On two of a spraying drone's arms a liquid hose runs along underneath. It has to be held just outboard of the arm's fold so that it can't flap in the propeller's wash.

- Arm: carbon tube, 30 mm outside, which must not be drilled or scratched. Its outer end is still open when this piece goes on.
- Hose: 8 mm outside, parallel to the arm, with its axis 30 mm straight below the arm's. It is threaded through later, and must be able to shift lengthwise when the arm folds.
- Load: only the hose's weight and light tugs, but constant vibration.
- Pesticide drift, sun.
- 800 a year; too few for a mould of its own.

Acetal is kind to the carbon, springy enough to clamp, and mills cleanly from plate. It has to be a black, UV-stabilised grade, as natural acetal chalks and cracks in the sun. The clip is one flat profile 8 mm thick, so a single outline cut makes nearly all of it.

A ring with a 2.5 mm wall goes round the arm, and a small ring with a 2.05 mm wall round the hose, with a 12 mm wide stem between them. Both rings can be closed, because the clip slides on over the arm's open end and the hose is threaded in. The hose's bore is 8.5 mm, so it can shift lengthwise.

To grip the arm, a 2 mm slit splits the stem from one bore to the other. An M2.5 screw crosses it 21 mm below the arm's axis, through a clearance hole in one half and into threads in the other, and draws the large ring tight. Friction alone holds it, so the tube stays whole. The screw is set with a threadlocker that suits acetal, since vibration could otherwise back it out and free the clip.

CAD program (CadQuery, mm):

```python
"""Hose clip."""

import cadquery as cq

TUBE_D = 30
CLEAR = {2.5: 2.9, 3: 3.4, 4: 4.5}
HOSE_Z = -30
HOSE_CLIP_W, HOSE_CLIP_STEM, HOSE_CLIP_SLIT, HOSE_CLIP_SCREW_Z, HOSE_D = 8, 12, 2, -21, 8


def disc(d, z=0):
    return cq.Workplane("YZ").center(0, z).circle(d / 2).extrude(HOSE_CLIP_W / 2, both=True)


def strip(width):
    return (
        cq.Workplane("YZ")
        .center(0, HOSE_Z / 2)
        .rect(width, -HOSE_Z)
        .extrude(HOSE_CLIP_W / 2, both=True)
    )


def drill(d, depth):
    return cq.Workplane("XZ", origin=(0, 0, HOSE_CLIP_SCREW_Z)).circle(d / 2).extrude(depth)


clip = (
    disc(TUBE_D + 5)
    .union(strip(HOSE_CLIP_STEM))
    .union(disc(HOSE_D + 4.6, HOSE_Z))
    .cut(disc(HOSE_D + 0.5, HOSE_Z))
    .cut(disc(TUBE_D))
    .cut(strip(HOSE_CLIP_SLIT))
    .cut(drill(CLEAR[2.5], -HOSE_CLIP_STEM))
    .cut(drill(2.5, HOSE_CLIP_STEM))
)

result = clip
```
